Needed: 20,000 a year of the plate that closes a gear frame and carries a motor module on top. Sizes in mm; x from the housing's front face, y from its centre line.

- Four posts end in 4 mm spigots at (7.8, ±31) and (111, ±24). Nothing may stand above the plate there.
- Gear pins of 4.95, 3.95 and 2.95 enter from below at (40.56, -18.27), (53.49, -4.07) and (49.08, 12.61).
- A bush of 5.53 outside diameter presses in at (30, 1.6) and carries up to 340 N sideways.
- The module has a boss of 8.96 at (63.83, 12.61), which sets a gear centre, and one of 5.4 at (74.08, 2.36), which only sets its angle.
- Its 2.9 mm screws come from below at (68, ±24), (90, 24), (82, -24).
- Other screws, with 5.5 heads on sealing washers of 6, pass at (58.5, -22.5), (80, 22.5), (113.5, 0).
- Room: x 2.3 to 119; y ±37.8 up to x = 46, narrowing to ±31.5 at x = 53.

The loads that matter here are sideways pushes on the holes' edges. The worst is the bush: 340/(5.5 × 2) = 31 N/mm² in a 2 mm sheet, which mild galvanised steel takes easily. The plate is pierced and blanked in one die.

Holes that set gear centres are reamed afterwards in one jig: 5.5 mm for the bush, 5, 4 and 3 mm for the pins, and 9 mm for the module's main boss. That boss has only 0.04 mm of play. The second boss gets 5.7 mm, so the two can't fight each other.

The pin holes have 0.3 mm chamfers underneath, because three pins must enter at once. The post holes are countersunk to 5.2 mm on top, so the spigots can be spread flush. A notch 7 mm wide at the rear edge lets the last screw pass. Behind x = 45 the plate narrows from ±37 to ±30.5 mm to stay under the housing's lower roof.

CAD program (OpenSCAD, mm):

```openscad
// Top plate.

$fn = 96;
eps = 0.01;

RACK_MODULE = 1;
TIP_Y = -4.7;
PITCH_Y = TIP_Y - RACK_MODULE;
PLATE_T = 2;
LEAD_IN = 0.3;
TOP_OUTLINE = both_sides([[2.8, 37, 2], [45, 37, 2], [52, 30.5, 2], [118, 30.5, 2], [118, 3.5, 1], [110, 3.5, 3]]);
SPIGOT_D = 4;
POST_SUNK = 5.2;
UPPER_POSTS = both_sides([[7.8, 31], [111, 24]]);
MODULE_SCREWS = [[68, 24], [90, 24], [82, -24], [68, -24]];
COVER_SCREWS = [[58.5, -22.5], [80, 22.5]];
SCREW_CLEAR = 3.2;
ACCESS_HOLE = 6.5;
RACK_PINION = 14;
RACK_SHIFT = 0.3;
// module, pinion teeth, wheel teeth
STAGES = [[1, 11, 34], [0.6, 14, 50], [0.5, 15, 54], [0.5, 15, 44], [0.5, 16, 42], [0.5, 18, 46], [0.5, 16, 48]];  // 2346 : 1 in all
STAGE_WAY = [-62, 47.7, 104.8, 0, -45, 10, 30];  // direction from the wheel's axis to its pinion's
OUTPUT = axis(0);
SECOND = axis(1);
THIRD = axis(2);
FOURTH = axis(3);
MODULE_OUT = axis(4);
SLIDING = axis(5);
PIN_HOLES = [[SECOND, 5], [THIRD, 4], [FOURTH, 3]];
UPPER_BUSH_D = 5.5;
// both locate the module in the top plate
MODULE_BOSS_D = 9;
SHIFT_BOSS_D = 5.4;

TOP_PIERCED = concat(
    [[SLIDING, SHIFT_BOSS_D + 0.3]],
    [for (place = MODULE_SCREWS) [place, SCREW_CLEAR]],
    [for (place = COVER_SCREWS) [place, ACCESS_HOLE]]
);
TOP_REAMED = concat([[OUTPUT, UPPER_BUSH_D], [MODULE_OUT, MODULE_BOSS_D]], PIN_HOLES);

function polar(centre, radius, angle) = centre + radius * [cos(angle), sin(angle)];

// A closed outline from its +y half.
function both_sides(half) = concat(half, [
    for (i = [len(half) - 1 : -1 : 0])
        [for (k = [0 : len(half[i]) - 1]) k == 1 ? -half[i][k] : half[i][k]]
]);

// The gear axes, each reached from the one before it.
function axis(i) =
    i == 0
        ? [30, PITCH_Y + RACK_MODULE * (RACK_PINION / 2 + RACK_SHIFT)]
        : polar(axis(i - 1), STAGES[i - 1][0] * (STAGES[i - 1][1] + STAGES[i - 1][2]) / 2, STAGE_WAY[i - 1]);

// The arc that rounds corner p, between its neighbours a and b.
function corner_arc(a, p, b, r) =
    let (
        u = (a - p) / norm(a - p),
        v = (b - p) / norm(b - p),
        half = acos(u * v) / 2,
        centre = p + (u + v) / norm(u + v) * r / sin(half),
        first = p + u * r / tan(half) - centre,
        start = atan2(first[1], first[0]),
        turn = u[1] * v[0] - u[0] * v[1] > 0 ? 1 : -1,
        sweep = 180 - 2 * half,
        steps = ceil($fn * sweep / 360)
    )
    [for (k = [0 : steps]) polar(centre, r, start + turn * sweep * k / steps)];

// A polygon; the third number of a point rounds that corner.
module outline(points) {
    n = len(points);
    xy = [for (p = points) [p[0], p[1]]];
    polygon([
        for (i = [0 : n - 1])
            each corner_arc(xy[(i + n - 1) % n], xy[i], xy[(i + 1) % n], points[i][2])
    ]);
}

module hole(place, d) {
    translate([place[0], place[1], -eps])
        cylinder(h = PLATE_T + 2 * eps, d = d);
}

// Chamfers the mouth of a hole in the underside.
module lead_in(place, d, size = LEAD_IN) {
    translate([place[0], place[1], -eps])
        cylinder(h = size + 2 * eps, r1 = d / 2 + size + eps, r2 = d / 2 - eps);
}

// A through hole with a 90 degree countersink in the top face.
module countersunk_hole(place, d, sink_d) {
    depth = (sink_d - d) / 2;
    hole(place, d);
    translate([place[0], place[1], PLATE_T - depth - eps])
        cylinder(h = depth + 2 * eps, r1 = d / 2 - eps, r2 = sink_d / 2 + eps);
}

difference() {
    linear_extrude(PLATE_T) outline(TOP_OUTLINE);
    for (h = concat(TOP_PIERCED, TOP_REAMED))
        hole(h[0], h[1]);
    for (place = UPPER_POSTS)
        countersunk_hole(place, SPIGOT_D, POST_SUNK);
    for (h = PIN_HOLES)
        lead_in(h[0], h[1]);
}
```
